In a concrete mixer's motor case, a ribbed belt brings a 1,450 rpm motor down to about 240 rpm. The motor's pulley is 30 mm across, 140 mm from the driven shaft; the belt has six ribs, is 14 mm wide and 3.5 mm thick. This part is the driven wheel. Taking the spacer it rests against as datum, the belt's middle runs 14 mm out and the 15 mm shaft ends at 27 mm, where a 25 mm washer and bolt clamp the hub. A 5 × 5 × 25 mm key stands 2 mm out of the shaft and brings 22 Nm. The wheel, with the belt on it, must stay within a radius of 100 mm. The air is warm and slightly dusty, and 4,000 sets are built a year.

A reduction of six from 30 mm gives 180 mm. With 140 mm between centres, the belt wraps this wheel by about 245°, so it grips a plain rim and needs no grooves. That lets the rim leave a simple die. It is 20 mm wide, 0.2 mm higher in radius at its middle to keep the belt centred.

Die-cast aluminium A380 pays at this volume and keeps the wheel light. Rim and hub taper both ways from the web, whose middle lies 14 mm out, right under the belt. The web is 3.5 mm thick with six holes.

The hub is 28 mm long, 1 mm past the shaft's end, so the washer clamps it. At the key, 22 / 0.0075 = 2,900 N on about 20 × 2 mm is 73 MPa, which the alloy stands. The bore is machined true to the rim, then the keyway is broached.

CAD program (CadQuery, mm):

```python
"""Pulley."""

import cadquery as cq

EAR_X = 405
SMALL = (15, 28, 7)
SPACER_L = 5
KEY_B = 5
KEYWAY = 9.8
OUTER_X = 403
PULLEY_X, PULLEY_HUB = OUTER_X + SMALL[2] + SPACER_L, 28
PULLEY_D = 180
PULLEY_W = 20
PULLEY_WEB = 3.5
PULLEY_BOSS = 28
PULLEY_HOLES = 6
BELT_Z = PULLEY_X - EAR_X + 14
WEB_Z = BELT_Z + EAR_X - PULLEY_X


def turned(*points):
    """A half section of (radius, z), revolved about z."""
    return cq.Workplane("XZ").polyline(points).close().revolve(360, (0, 0), (0, 1))


def keyed_bore(body):
    """Cuts the 15 mm bore with its keyway to DIN 6885."""
    keyway = cq.Workplane("XY").box(KEYWAY, KEY_B, 4 * PULLEY_HUB, centered=(False, True, True))
    return body.faces(">Z").workplane(origin=(0, 0, 0)).hole(SMALL[0]).cut(keyway)


def pulley_casting():
    """Hub, web and rim, drafted both ways from the web's middle; the ribbed belt runs flat on the slightly crowned rim."""
    r, hub, half, web = PULLEY_D / 2, PULLEY_BOSS / 2, PULLEY_W / 2, PULLEY_WEB / 2
    casting = turned((0, 0), (hub - 0.5, 0), (hub, WEB_Z - web), (r - 4, WEB_Z - web), (r - 3.5, WEB_Z - half), (r - 0.2, WEB_Z - half), (r, WEB_Z),
                     (r - 0.2, WEB_Z + half), (r - 3.5, WEB_Z + half), (r - 4, WEB_Z + web), (hub, WEB_Z + web), (hub - 0.5, PULLEY_HUB), (0, PULLEY_HUB))
    casting = casting.edges().filter(
        lambda e: e.geomType() == "CIRCLE" and abs(abs(e.Center().z - WEB_Z) - web) < 0.01
    ).fillet(1.5)
    hole = turned((0, WEB_Z - half), (19, WEB_Z - half), (18, WEB_Z), (19, WEB_Z + half), (0, WEB_Z + half)).val()
    holes = cq.Workplane("XY").polarArray(r * 0.6, 0, 360, PULLEY_HOLES).eachpoint(lambda loc: hole.moved(loc))
    return casting.cut(holes)


result = keyed_bore(pulley_casting())
```
